Hardened clutch plates of about 54 HRC, with holes of 8.12 and 8.25 mm, grip this sliding rod by their edges and push it through a sealant gun with up to 3.75 kN; 50,000 are made a year. From its front end, a 4 mm thick pusher is held there by a countersunk M4 × 12 screw, and the seat of a pull hook lies 505 mm back, with a 3 mm cross pin at 497 mm and a 4 mm stop pin at 474 mm that may take 3.75 kN. It runs in 8.2 mm bores, stands up to 378 mm out of them, is fed in from the front, tail first, and must stay smooth in damp and dust.

Buckling decides the diameter. An 8 mm steel rod with 378 mm free carries 2.8 kN if both ends are pinned, and nearly 6 kN with its rear end held by the guides. A 7 mm rod would carry only 3.4 kN even then.

The plates bite it thousands of times, so I use 42CrMo4, induction hardened to about 40 HRC. That is softer than the plates on purpose: the rod takes shallow marks and the plates keep their edges. It is ground, because the plates' grip depends on a close, even diameter. Bare, it would rust in damp, and oil would spoil the grip, so it is zinc plated 8 µm thick after grinding and baked straight afterwards against hydrogen embrittlement. Zinc also protects the steel in the plates' shallow marks. The coat adds 0.016 mm to the diameter, so the rod is ground to 7.98 mm to finish at 8.

The screw reaches 8 mm into the tip, so the thread is 10 mm deep in a 13 mm hole. The tail has a 1.2 mm chamfer to find the plates' holes. Beside the 4 mm cross hole 19.7 mm² of steel remains, and 3,750 N gives 190 MPa. Hardening stops short of the cross holes.

CAD program (OpenSCAD, mm):

```openscad
// Rod.

$fn = 96;

BARREL_L = 390;
COLLAR_FLOOR = 2;
CUP_FLOOR = 5;
BARREL_X = -COLLAR_FLOOR - CUP_FLOOR - BARREL_L;
ROD_D = 8;
HOOK_X = 94;
HOOK_SEAT = 32;
HOOK_PIN_X = 24;
HOOK_PIN_D = 3;
STOP_PIN_D = 4;
STOP_PIN_X = 1;
TAIL_CHAMFER = 1.2;  // finds the plates' holes as the rod is fed in
TIP_D = 4;
TIP_PITCH = 0.7;
TIP_TAP_L = 10;
TIP_HOLE_L = 13;
TIP_CHAMFER = 0.3;
PUSHER_T = 4;
LAND_Z = 8;
RIB_Z = 22;
PISTON_X = BARREL_X - LAND_Z;
PUSHER_X = PISTON_X + RIB_Z;
ROD_X = PUSHER_X + PUSHER_T;
ROD_L = HOOK_X + HOOK_SEAT - ROD_X;

r = ROD_D / 2;
core = (TIP_D - TIP_PITCH) / 2;

module rod() {
    rotate_extrude()
        polygon([
            [0, TIP_HOLE_L + 1], [core, TIP_HOLE_L], [core, TIP_TAP_L],
            [TIP_D / 2, TIP_TAP_L], [TIP_D / 2, 0],
            [r - TIP_CHAMFER, 0], [r, TIP_CHAMFER],
            [r, ROD_L - TAIL_CHAMFER], [r - TAIL_CHAMFER, ROD_L], [0, ROD_L],
        ]);
}

module hook_pin() {
    translate([0, 0, ROD_L - HOOK_SEAT + HOOK_PIN_X])
        rotate([0, 90, 0])
            cylinder(d = HOOK_PIN_D, h = 2 * ROD_D, center = true);
}

module stop_pin() {
    translate([0, 0, ROD_L - HOOK_SEAT + STOP_PIN_X])
        rotate([0, 90, 0])
            cylinder(d = STOP_PIN_D, h = 2 * ROD_D, center = true);
}

difference() {
    rod();
    hook_pin();
    stop_pin();
}
```
